In a robot's wrist the bending motor sits behind the joint, and a row of spur gears brings its motion forward. Two equal idlers fill the middle of the row; this is the idler.

- Mesh: module 2, 20° pressure angle, 16 mm face width. The motor's pinion has 30 teeth, the joint's wheel 36.
- Centres: 96 mm from wheel to first idler, 120 mm between idlers, 90 mm from second idler to pinion.
- Bearing: one deep-groove ball bearing, 17 × 40 × 12 mm, on a fixed stud. The gear must not slide off it.
- Load: the motor peaks at 16 N m, which is 533 N at the teeth. Each tooth is loaded on both flanks in every turn.
- Speed: up to 1,500 rpm, in grease, both directions.
- 800 a year.

The centre distances fix 60 teeth. The teeth bend both ways in each turn, so I take 16MnCr5 and case-harden it: a hard flank on a tough core. By the Lewis formula, 533 N on a 16 mm face gives about 40 MPa at the root, which is low. The blank is turned, then hobbed, and the bearing seat is ground after hardening.

There's only one bearing, so it has to sit in the middle of the teeth, or the gear would tilt. A 2 mm lip with a 35 mm bore stops the outer ring on one side. The bearing then lies from 2 to 14 mm, centred on the 16 mm face.

A circlip in a 42.5 mm groove holds the other side. That groove ends at 15.85 mm, and a gear only 16 mm thick would leave no land behind it. So a Ø54 hub stands 4 mm beyond the teeth and backs the clip.

The part in CadQuery (millimetres):

```python
"""J5 idler gear."""

import math
import cadquery as cq


def polar(r, angle, about=(0, 0)):
    return about[0] + r * math.cos(math.radians(angle)), about[1] + r * math.sin(math.radians(angle))


HOUSING_FIT = 0.03
MODULE, BACKLASH = 2, 0.1
BEND_TEETH = 30, 60, 36  # pinion, idlers, wheel
GEAR_W = 16
IDLER_BEARING = (17, 40, 12)
IDLER_CLIP = (34.5, 42.5, 1.75)
IDLER_GROOVE = (IDLER_CLIP[1], 2 + IDLER_BEARING[2], 2.1 + IDLER_BEARING[2] + IDLER_CLIP[2])


def idler_blank():
    """The turned piece, with its bearing seat, clip groove and a chamfer on each edge."""
    tip_r, hub_r, lip_r = MODULE * (BEND_TEETH[1] + 2) / 2, 54 / 2, 35 / 2
    seat_r = (IDLER_BEARING[1] - HOUSING_FIT / 2) / 2
    top, c = GEAR_W + 4, 0.5
    groove_d, groove_z0, groove_z1 = IDLER_GROOVE
    outside = [
        (tip_r - c, 0), (tip_r, c), (tip_r, GEAR_W - c), (tip_r - c, GEAR_W),
        (hub_r, GEAR_W), (hub_r, top - c), (hub_r - c, top),
    ]
    inside = [
        (lip_r + c, 0), (lip_r, c), (lip_r, 2 - c), (lip_r + c, 2),
        (seat_r, 2), (seat_r, groove_z0), (groove_d / 2, groove_z0),
        (groove_d / 2, groove_z1), (seat_r, groove_z1), (seat_r, top - c), (seat_r + c, top),
    ]
    return cq.Workplane("XZ").polyline(outside + inside[::-1]).close().revolve(360, (0, 0, 0), (0, 1, 0))


def tooth_gaps(count, height):
    """Gaps between involute teeth of 20 degrees, with a tooth on +x."""
    pitch_r = MODULE * count / 2
    base_r, root_r, tip_r = pitch_r * math.cos(math.radians(20)), pitch_r - 1.25 * MODULE, pitch_r + 1.1 * MODULE

    def involute(angle):
        return math.tan(angle) - angle

    def half_tooth(r):
        return math.degrees((math.pi * MODULE / 2 - BACKLASH) / (2 * pitch_r) + involute(math.radians(20)) - involute(math.acos(min(base_r / r, 1))))

    radii = (root_r, pitch_r - 0.2 * MODULE, tip_r)
    near = [polar(r, half_tooth(r)) for r in radii]
    far = [polar(r, 360 / count - half_tooth(r)) for r in radii]
    gap = (
        cq.Workplane("XY")
        .moveTo(*near[0])
        .threePointArc(near[1], near[2])
        .lineTo(*far[2])
        .threePointArc(far[1], far[0])
        .close()
        .extrude(height)
        .val()
    )
    return cq.Workplane("XY").polarArray(0, 0, 360, count).eachpoint(lambda loc: gap.moved(loc))


def make_j5_idler_gear():
    return idler_blank().cut(tooth_gaps(BEND_TEETH[1], GEAR_W))


result = make_j5_idler_gear()
```
